A laser scanner looks out of a pocket in a robot's top cover, and the gap round it needs dark walls and a floor that hide the inside. From the scanner's axis, the opening in the 4 mm ABS cover has corners at (-53, 10), (-30, -24), (5, -46), (52, 5) and (-1, 59) mm, rounded by 8, 40, 8, 5 and 5. The scanner's body is 56 mm square, stands turned by 45 degrees and ends 9 mm below the cover's top; above it rises a round head. Cover and liner come off upward together, past the scanner. Right under the cover lies the shell's flange, 4 mm thick, with the same opening made 0.7 mm wider all round. A mounting plate lies 43 mm below the cover's top. 200 a year, dry indoor use.

This is a small cup with an odd outline and no load, wanted 200 times a year, so I print it in black ABS, which glues well to the ABS cover. It prints standing on its floor, with upright walls and no supports.

The outside follows the opening with 0.1 mm left for the glue. Walls and floor are 1.5 mm. The cup is 14 deep: with its rim flush with the cover, its floor lies below the top of the scanner's body, so the body closes the hole in the floor and no one can look past it. That hole is a 57.4 mm square turned by 45 degrees, which leaves 0.7 mm all round. The cover can then be lifted off without touching the scanner or upsetting its alignment.

CAD program (build123d, mm):

```python
"""Lidar liner. The dark walls and floor of the lidar's pocket, bonded into the front cover. The lidar's axis is its z axis; z = 0 is the underside of the floor, 14 below the cover's top. LIDAR_AT and LIDAR_POCKET are in the robot's coordinates."""

import math
from build123d import *

Z = Vector(0, 0, 1)
BOND = 0.1  # glue line
LIDAR_AT = (-327, -251)
LIDAR_BASE = 56
LIDAR_POCKET = [(-380, -241, 8), (-357, -275, 40), (-322, -297, 8), (-275, -246, 5), (-328, -192, 5)]
LINER_DEEP, LINER_WALL, LINER_PLAY = 14, 1.5, 0.7


def rounded(corners):
    """A face from corners (u, v, radius)."""
    points, arcs = [Vector(u, v) for u, v, _ in corners], []
    for k, (_, _, radius) in enumerate(corners):
        here = points[k]
        back, ahead = (points[k - 1] - here).normalized(), (points[(k + 1) % len(points)] - here).normalized()
        half = math.radians(back.get_angle(ahead)) / 2
        if radius:
            leg, crown = radius / math.tan(half), radius / math.sin(half) - radius
            arcs.append((here + back * leg, here + (back + ahead).normalized() * crown, here + ahead * leg))
        else:
            arcs.append((here, None, here))
    edges = []
    for (start, middle, end), following in zip(arcs, arcs[1:] + arcs[:1]):
        if middle is not None:
            edges.append(Edge.make_three_point_arc(start, middle, end))
        edges.append(Edge.make_line(end, following[0]))
    face = Face(Wire(edges))
    return face if face.normal_at().Z > 0 else Face(Wire([e.reversed() for e in reversed(edges)]))


def oblong(x0, x1, y0, y1, radius=0):
    return rounded([(x0, y0, radius), (x1, y0, radius), (x1, y1, radius), (x0, y1, radius)])


def grown(face, amount):
    return Face(face.outer_wire().offset_2d(amount)) if amount else face


def prism(face, z0, z1, plane=Plane.XY):
    return Solid.extrude(plane.offset(z0) * face, plane.z_dir * (z1 - z0))


outline, room = Pos(-LIDAR_AT[0], -LIDAR_AT[1]) * rounded(LIDAR_POCKET), LIDAR_BASE / 2 + LINER_PLAY
with BuildPart() as liner:
    extrude(grown(outline, -BOND), amount=LINER_DEEP, dir=Z)
    add(prism(grown(outline, -BOND - LINER_WALL), LINER_WALL, LINER_DEEP), mode=Mode.SUBTRACT)
    add(prism(oblong(-room, room, -room, room, 6).rotate(Axis.Z, 45), 0, LINER_WALL), mode=Mode.SUBTRACT)

result = liner.part
```
